We need the sacrificial stop for a robot's vertical axis: 300 a year, plus spares. It stands upright in a cast-iron base. Take the seat at the top of the base's boss as zero.

Below zero is a well 30 deep, 60 long in the direction of the blow and 24 wide. Solid iron continues for another 40 under it, and we'll bore that to suit you, with a 9 mm knock-out hole on through to the connector box below. A urethane sleeve, 34 outside and 20 high, sits on the seat around your part. A lug on the turning arm hits the sleeve between 6 and 20 above zero, from either side. The turret's underside is at 28.

The arm arrives with up to 180 J. Your part must absorb that by yielding, and should keep the force near 15 kN or less so that the lug survives. It's replaced from above, through a notch in the turret, in a dusty workshop.

A part that must bend without snapping wants ductile steel, so this is a plain turned and ground pin of S355, left soft and blackened against rust.

It is 18 mm in diameter and 85 long: 35 pressed into the iron, 30 free in the well and 20 inside the sleeve. The blow lands about 43 above the well's floor. Full yielding takes 18³ / 6 x 355 = 345 N m, or 8 kN there. Even at a strength of 630 MPa the force is 14 kN.

The pin can lean 21 mm over 30 before it meets the well's end, about 0.6 rad. At 345 N m that absorbs some 200 J, more than the 180 required; a crash test should confirm it.

The diameter is 0.02 over its bore for the press fit. The bore is 35 deep, which leaves 5 of iron under the pin; a punch through the 9 mm hole there pushes the old pin up and out. The pin's diameter stays constant along the length, so there is no notch where the pin bends. Both ends have a 1 mm chamfer for entering the bore and the sleeve.

The part in build123d (millimetres):

```python
"""J1 stop pin."""

import functools
from typing import NamedTuple
from build123d import *

class Stop(NamedTuple):
    """A hard stop: a soft steel pin that stands free in a well, and carries a urethane sleeve above it."""
    d: float
    grip: float  # pressed in so far under the well's floor
    well: tuple  # width along the blow, depth
    sleeve: tuple  # diameter, height


TIGHT = 0.02
J1_BUFFER = Stop(18, 35, (60, 30), (34, 20))


def broken(profile):
    """A turned profile of (diameter, z, chamfer) as (radius, z) points, with its chamfers cut."""
    points, out = [Vector(p[0] / 2, p[1]) for p in profile], []
    for k, (here, row) in enumerate(zip(points, profile)):
        size = row[2] if len(row) > 2 else 0
        out += [here + (other - here).normalized() * size for other in (points[k - 1], points[(k + 1) % len(points)])] if size else [here]
    return [(p.X, p.Y) for p in out]


def turned(profile, plane=Plane.XY):
    """A profile of (diameter, z, chamfer) revolved about the plane's normal."""
    section = Face(Wire.make_polygon([(r, 0, z) for r, z in broken(profile)]))
    return plane * Solid.revolve(section, 360, Axis.Z)


def stop_pin(stop):
    d, foot, tip = stop.d + TIGHT, -stop.well[1] - stop.grip, stop.sleeve[1]
    return [(0, foot), (d, foot, 1), (d, tip, 1), (0, tip)]


@functools.cache
def make_stop_pin(stop):
    with BuildPart() as pin:
        add(turned(stop_pin(stop)))
    return pin.part


result = make_stop_pin(J1_BUFFER)
```
